Two round ultrasonic sensors look out through the front corners of a robot's base cover. Each needs its own mount on the steel floor plate of the welded base. That makes 400 a year.

Measured from the floor plate's top, the sensor's centre is 67 mm up. Its back is flat and vertical, 505 mm from the robot's turning axis; the floor plate's edge lies at 521. Two ears take M4 screws from outside, 66 mm apart on a level line through the centre. The body is 54 mm across and its lead leaves at the top, in front of the mount.

The sensor weighs 60 g, but someone may poke it through the cover with 50 N. Behind the mount, a castor wheel swings out to 493 mm from the same axis; there is room on both sides.

A 60 g sensor asks for position rather than strength. A plain upright plate does it: 6 mm S235, laser-cut, welded to the floor plate along its foot.

The thickness serves the threads. M4 tapped straight into 6 mm has over eight turns, so the screws go in from outside without nuts. It also leaves 6 mm to the castor wheel behind.

The plate is 82 mm wide, 8 mm beyond each screw, and 87 mm high, 20 mm above them. The top corners are rounded to R10. It has no opening in the middle, because the lead leaves in front.

A 50 N poke at 67 mm makes 3.4 N m at the foot, about 7 MPa over the full width. No gusset is needed.

The model, in FreeCAD:

```python
"""Sensor lug, drawn lying down: y is the height above the floor plate's top, z points outward to the sensor.

The origin is the middle of the foot, on the face towards the castor wheel.
"""

import FreeCAD as App
import Part
from FreeCAD import Vector

EYE_Z = 100
CLEARANCE = 25
FLOOR_T = 8
PORT_T = 6
EYE_HOLES = 66
FLOOR_Z = CLEARANCE + FLOOR_T

width = EYE_HOLES + 2 * 8
height = EYE_Z - FLOOR_Z + 20

lug = Part.makeBox(width, height, PORT_T, Vector(-width / 2, 0, 0))
top_corners = [
    e for e in lug.Edges
    if e.CenterOfMass.y > height - 0.01 and abs(e.CenterOfMass.x) > width / 2 - 0.01
]
lug = lug.makeFillet(10, top_corners)

for u in (-EYE_HOLES / 2, EYE_HOLES / 2):
    lug = lug.cut(Part.makeCylinder(4 / 2, PORT_T + 2, Vector(u, EYE_Z - FLOOR_Z, -1)))

result = lug
Part.show(result)
```
